The buyer screws his motor to this plate, which lies on a plastic housing at the end of a drone's arm. Datum: the rotor axis, x outward.

Motors use M3 screws on a 16 x 19, 19 x 25 or 25 x 25 mm cross or a 27 mm triangle. Their shaft ends need a 10 mm hole. Bases reach 50 mm, and bells 57 mm from 4.5 mm up. Three leads with 3.5 mm plugs must drop past the base into the housing.

M3 screws hold the plate at x -43, y ±18.5 and x 24.5, y ±20 mm. The housing is open for 46 mm across under the motor. A collar 30 mm wide, its corners bevelled by 5.5 mm, rises through the plate's level inboard of x -34.8, and a nose outboard of x 29.

Thrust is 25 N, outdoors. 12,000 a year.

Thrust lifts the plate off the housing, so it hangs from its screws, 43 mm inboard and 24.5 mm outboard of the rotor axis, and bends with 25 x 43 x 24.5 / 67.5 = 390 N mm. Straight across at the rotor axis, where the holes leave 33 mm of metal, 2 mm sheet then sees about 18 MPa. I mill it from 7075-T6 in one set-up, tumble it so that no edge cuts a lead, and anodise it.

The plate is 50 mm wide. Two horns reach back past the collar to the inner pair of screws, with 0.3 mm of play round collar and nose.

The 16 x 19 cross and the triangle have round holes. Four short diagonal slots, 19 to 25 mm apart across the centre, serve both other crosses, where separate holes would run into each other. Two slots of 19 x 7 mm, slanted at 40 degrees, lie at the edge of the motor's base and pass the plugs. A further slot lies across the nose end.

The model, in CadQuery:

```python
"""Motor plate. Its two horns reach round the collar to the screws that also close the collar on the arm."""

import math
import cadquery as cq

SHEET = 2
ROUTED_R = 2                      # corners of routed outlines
M3_HOLE = 3.4
MOUNT_HALF = [(-49, 18), (-28, 25), (30, 25), (39.5, 21), (45, 12)]
COLLAR_END = -33.5
COLLAR_R = 15
COLLAR_CORNER = 5.5
COLLAR_LEAN = 18
DECK_T = 4
NOSE_START = 29
COLLAR_SCREW = (-43, 18.5)
NOSE_SCREW = (24.5, 20)
BOSS_D = 9.6
SHAFT_RELIEF = 10
MOTOR_CROSS, MOTOR_SQUARE, MOTOR_TRIANGLE = (16, 19), 25, 27
TRIANGLE_R = MOTOR_TRIANGLE / math.sqrt(3)
PLATE_PLAY = 0.3
LEAD_SLOT_AT, LEAD_SLOT_L, LEAD_SLOT_W, LEAD_SLOT_ANGLE = (-23.5, 13), 19, 7, 40
NOSE_SLOT_X, NOSE_SLOT_L, NOSE_SLOT_W = 19, 19, 6


def tan(degrees):
    return math.tan(math.radians(degrees))


def both_sides(half):
    """A closed outline, counter-clockwise, from its points on the +y side."""
    return [(x, -y) for x, y in half] + half[::-1]


def pair(x, y):
    return [(x, y), (x, -y)]


def polar(radius, degrees):
    return (radius * math.cos(math.radians(degrees)), radius * math.sin(math.radians(degrees)))


def motor_holes():
    circles = ((MOTOR_CROSS[0] / 2, (0, 180)), (MOTOR_CROSS[1] / 2, (90, 270)), (TRIANGLE_R, (60, 180, 300)))
    return [polar(r, a) for r, angles in circles for a in angles]


(x, y), (shoulder, half) = COLLAR_SCREW, MOUNT_HALF[1]
horn, notch, end = MOUNT_HALF[0][0], COLLAR_R + PLATE_PLAY, NOSE_START - PLATE_PLAY
back = COLLAR_END - DECK_T * tan(COLLAR_LEAN) + PLATE_PLAY
edge = [(back, COLLAR_R - COLLAR_CORNER - PLATE_PLAY), (back - COLLAR_CORNER - 2 * PLATE_PLAY, notch), (horn, notch),
        (horn, y + 1), (x - 2, y + BOSS_D / 2), (shoulder, half), (end, half)]

plate = (
    cq.Workplane("XY")
    .polyline(both_sides(edge)).close()
    .extrude(SHEET)
    .edges("|Z").fillet(ROUTED_R)
    .faces(">Z").workplane(origin=(0, 0, 0))
)
for side in (1, -1):
    plate = (
        plate.pushPoints([(LEAD_SLOT_AT[0], side * LEAD_SLOT_AT[1])])
        .slot2D(LEAD_SLOT_L, LEAD_SLOT_W, side * LEAD_SLOT_ANGLE)
        .cutBlind(-SHEET)
    )
plate = (
    plate.pushPoints([(NOSE_SLOT_X, 0)])
    .slot2D(NOSE_SLOT_L, NOSE_SLOT_W, 90)
    .cutBlind(-SHEET)
    .polarArray((MOTOR_SQUARE + MOTOR_CROSS[1]) / 4, 45, 360, 4)
    .slot2D((MOTOR_SQUARE - MOTOR_CROSS[1]) / 2 + M3_HOLE, M3_HOLE)
    .cutBlind(-SHEET)
    .pushPoints([(0, 0)])
    .hole(SHAFT_RELIEF)
    .pushPoints(motor_holes() + pair(*COLLAR_SCREW) + pair(*NOSE_SCREW))
    .hole(M3_HOLE)
)

result = plate
```
